- Foot of an electric cylinder: joins its bearing block to a sliding reducer. 300 a year.
- Datum: screw axis and top face; y points to the reducer.
- Block, 93 mm square, on top: M10 x 70 screws from below at (±36, ±36), 6 mm dowels at (±40, 12). Tie rods, 9.5 mm, at (±55, ±40), nuts below.
- On the axis: shaft seal 52 x 7 mm; under it a turning 38 mm lock nut, its upper face 17 mm below the top.
- Reducer at y = 140, sliding ±4 mm: M8 clamp screws at ±46 about it; 50 mm pulley hub up to 15.5 mm below the top; lug 18 mm across, 15 deep, 47 mm further back, drawn rearwards by an M6 screw 8.5 mm down.
- Cover, inside 137 x 277 mm, centred on y = 75; M5 screws 10 mm down, ±35 on the ends, ±75 on the sides.
- Belt's edge: 34 mm below the top.
- Four spare M8 points near the corners.
- Loads: belt 1.1 kN; 20 kN through screws and tie rods.

Everything here is a hole or a pocket in a flat slab, so I mill it from 6061 and anodise it.

Thickness is 17 mm. The M10 heads sink 11 mm, clear of the underside, and leave 6 mm beneath them. If those four screws alone took 20 kN, the load would add at most 5 kN to what tightening puts on each head. I tighten them to 30 N m, which gives about 30 / (0.2 x 0.01) = 15,000 N, so each head presses at most 20 kN on a ring of π/4 x (16² - 11²) = 106 mm², at 189 MPa, and 6061-T6 yields at about 275. The 80 N m that a 12.9 screw can take would press about 40 kN, at 377 MPa, and crush the ring. The block backs that ring, so it cannot shear out. The seal's seat is 11.5 mm deep and keeps a 5.5 mm floor round a 46 mm hole. The lock nut turns level with the underside, and the hole is wide enough that it cannot rub there.

The hub gets a slot 68 x 58 mm, longer along the slide. The lug's slot is 18.4 mm wide and guides the lug as the reducer moves. The jack screw enters from the rear edge at mid-thickness, its head in a counterbore, with 6.5 mm of metal in front of the slot to pull against.

The outline, 136.4 x 276.4 mm, leaves the cover 0.3 mm a side. The dowels sit 12 mm off centre, so the block fits one way only. The spare M8 holes lie in corner recesses 8 mm deep.

CAD program (CadQuery, mm):

```python
"""Base plate. The origin is on the screw's axis, in the underside: the brief's top face is at z = 17."""

import cadquery as cq

EDGE = 0.5  # lead-in chamfer of the seal's seat and the dowel holes
CLEAR = {4: 4.5, 5: 5.5, 6: 6.6, 8: 9, 10: 11}  # clearance holes, ISO 273
PITCH = {4: 0.7, 5: 0.8, 6: 1, 8: 1.25, 10: 1.5}  # coarse threads, ISO 261
CASE_W, CASE_L = 140, 280
CASE_FRONT = 65  # ahead of the screw's axis
CASE_Y = CASE_L / 2 - CASE_FRONT
SHEET = 1.52
COVER_PLAY = 0.3
COVER_SCREW_X, COVER_SCREW_Y, COVER_SCREW_DOWN = 35, 75, 10  # from the middle of the case, and from its top
PLATE_T = 17
PLATE_W, PLATE_L = CASE_W - 2 * (SHEET + COVER_PLAY), CASE_L - 2 * (SHEET + COVER_PLAY)
PLATE_CORNER = 2
NOTCH, NOTCH_DEEP, NOTCH_R = 15, 8, 5  # a recess in each corner of the plate
SPARE_X, SPARE_Y = 61, 131  # free M8 holes in those recesses, for a guard or a cable carrier, from the middle of the case
EDGE_TAP_DEEP = 14
SEAL_D = 52
SEAL_SEAT = 11.5
NUT_WAY = 46
HUB_WAY, HUB_WAY_L = 58, 68
DOWEL_X = 40
DOWEL_Y = 12
DOWEL_SLIP = 6.1
HEAD_BORE, HEAD_DEEP = 17.5, 11  # counterbores for M10
BELT_PITCH = 8
BELT_TEETH = 75
PULLEY_TEETH = 40
CENTRES = (BELT_TEETH - PULLEY_TEETH) * BELT_PITCH / 2
SLIDE_SCREW = 46  # M8 clamp screws, from the reducer's axis along x and y
SLIDE_TRAVEL = 8
LUG_D = 18
LUG_Y = 47
LUG_PLAY = 0.4
LUG_WAY_L = LUG_Y + SLIDE_TRAVEL / 2
JACK_DOWN, JACK_HEAD_BORE, JACK_HEAD_DEEP = PLATE_T / 2, 11, 6.5  # M6, from the base plate's rear edge
BODY_SCREW = 72
TIE_X = 55
TIE_Y = 40


def corners(x, y, middle=0):
    return [(-x, middle - y), (x, middle - y), (x, middle + y), (-x, middle + y)]


BODY_HOLES = corners(BODY_SCREW / 2, BODY_SCREW / 2)
TIE_HOLES = corners(TIE_X, TIE_Y)
SPARE_HOLES = corners(SPARE_X, SPARE_Y, CASE_Y)
SLIDE_HOLES = corners(SLIDE_SCREW, SLIDE_SCREW, CENTRES)
DOWEL_HOLES = [(-DOWEL_X, DOWEL_Y), (DOWEL_X, DOWEL_Y)]


def cover_screws(width, length):
    """Place and outward direction of the eight cover screws on a case of that size."""
    ends = [((x, CASE_Y + s * length / 2), (0, s, 0)) for s in (-1, 1) for x in (-COVER_SCREW_X, COVER_SCREW_X)]
    return ends + [((s * width / 2, CASE_Y + y), (s, 0, 0)) for s in (-1, 1) for y in (-COVER_SCREW_Y, COVER_SCREW_Y)]


def tapped(d, depth):
    """A blind thread below the origin: the tap stops 2 pitches short of the drill."""
    drill = round(d - PITCH[d] + 0.01, 1)
    tap_depth = depth - 2 * PITCH[d]
    return (
        cq.Workplane("XZ")
        .polyline([
            (0, 0),
            (d / 2, 0),
            (d / 2, -tap_depth),
            (drill / 2, -tap_depth),
            (drill / 2, -depth),
            (0, -depth - 0.3 * drill),
        ])
        .close()
        .revolve(360, (0, 0, 0), (0, 1, 0))
    )


plate = (
    cq.Workplane("XY", origin=(0, CASE_Y, 0))
    .rect(PLATE_W, PLATE_L)
    .extrude(PLATE_T)
    .edges("|Z")
    .chamfer(PLATE_CORNER)
    .faces(">Z")
    .workplane(origin=(0, 0, PLATE_T))
    .pushPoints([(0, 0)])
    .hole(NUT_WAY)
    .pushPoints([(0, CENTRES)])
    .slot2D(HUB_WAY_L, HUB_WAY, 90)
    .cutThruAll()
    .pushPoints([(0, CENTRES + LUG_WAY_L / 2)])
    .slot2D(LUG_WAY_L + LUG_D + LUG_PLAY, LUG_D + LUG_PLAY, 90)
    .cutThruAll()
)

notches = (
    cq.Workplane("XY", origin=(0, 0, PLATE_T - NOTCH_DEEP))
    .pushPoints(corners(PLATE_W / 2, PLATE_L / 2, CASE_Y))
    .rect(2 * NOTCH, 2 * NOTCH)
    .extrude(NOTCH_DEEP)
    .edges("|Z")
    .fillet(NOTCH_R)
)
plate = plate.cut(notches)

plate = (
    plate.faces(">Z")
    .workplane(origin=(0, 0, PLATE_T))
    .pushPoints([(0, 0)])
    .cskHole(SEAL_D, SEAL_D + 2 * EDGE, 90, SEAL_SEAT)
    .pushPoints(TIE_HOLES)
    .hole(CLEAR[10])
    .pushPoints(SLIDE_HOLES + SPARE_HOLES)
    .hole(8)
    .pushPoints(DOWEL_HOLES)
    .cskHole(DOWEL_SLIP, DOWEL_SLIP + 2 * EDGE, 90)
)

plate = (
    plate.faces("<Z")
    .workplane(origin=(0, 0, 0))
    .pushPoints(BODY_HOLES)
    .cboreHole(CLEAR[10], HEAD_BORE, HEAD_DEEP)
)

cover_tap = tapped(5, EDGE_TAP_DEEP).val()
for at, way in cover_screws(PLATE_W, PLATE_L):
    place = cq.Plane(origin=(*at, PLATE_T - COVER_SCREW_DOWN), normal=way)
    plate = plate.cut(cq.Workplane(obj=cover_tap.moved(place.location)))

plate = (
    plate.faces(">Y")
    .workplane(origin=(0, 0, PLATE_T - JACK_DOWN))
    .pushPoints([(0, 0)])
    .cboreHole(CLEAR[6], JACK_HEAD_BORE, JACK_HEAD_DEEP, LUG_Y)
)

result = plate
```
